This part shuts the rear end of a welded steel box beam, 120 mm wide and 100 high with 10 mm walls and 20 mm outer corner radii, so that dirt stays away from the hoses inside. The beam swings round at head height, its underside at the lowest 1.4 m above the floor. Brake parts pass 8 mm above its top face. No load acts on the part. One goes into each machine, 40 a year.

A flat plate is enough. I laser cut it from 8 mm S355, the beam's own steel, and weld it over the end.

It is 156 mm wide, so 18 mm stands out on either side as a land for a fillet weld. Height is tighter: the plate rises only 2 mm above the beam, which leaves 6 mm under the brake parts, and the weld there is a narrow bead. Below it also stands 2 mm proud.

People can meet this end from underneath, and from the side too: with the beam at its lowest, the plate hangs 1.4 to 1.5 m above the floor and can strike a face. Cutting off the lower corners alone would leave the upper ones almost square at that height, so all four are cut off by 22 mm at 45° and rounded to 4 mm. That leaves almost 7 mm of plate beside the beam's corners.

Laser cutting leaves the edges of both faces sharp, so they are ground to a 2 mm round before welding. This takes 2 mm off the flat land all the way round. Beside the beam's corners almost 5 mm of it stays for the weld. Above and below the beam none does, so there the weld fills the groove between the round and the beam, which is enough for a joint that only keeps dirt out.

The model, in FreeCAD:

```python
"""Forearm heel."""

import FreeCAD as App
import Part
from FreeCAD import Vector

FOREARM_H = 100
END_PLATE_T = 8

half, high, corner = 78, FOREARM_H / 2 + 2, 22
outline = Part.makePolygon([
    Vector(-half + corner, -high, 0), Vector(half - corner, -high, 0),
    Vector(half, corner - high, 0), Vector(half, high - corner, 0),
    Vector(half - corner, high, 0), Vector(-half + corner, high, 0),
    Vector(-half, high - corner, 0), Vector(-half, corner - high, 0),
    Vector(-half + corner, -high, 0),
])
plate = Part.Face(outline).extrude(Vector(0, 0, END_PLATE_T))

uprights = [e for e in plate.Edges if abs(e.CenterOfMass.z - END_PLATE_T / 2) < 0.01]
plate = plate.makeFillet(4, uprights)

edges = [e for e in plate.Edges if abs(e.CenterOfMass.z - END_PLATE_T / 2) > END_PLATE_T / 2 - 0.01]
plate = plate.makeFillet(2, edges)  # both faces, since the plate can strike a face

result = plate
Part.show(result)
```
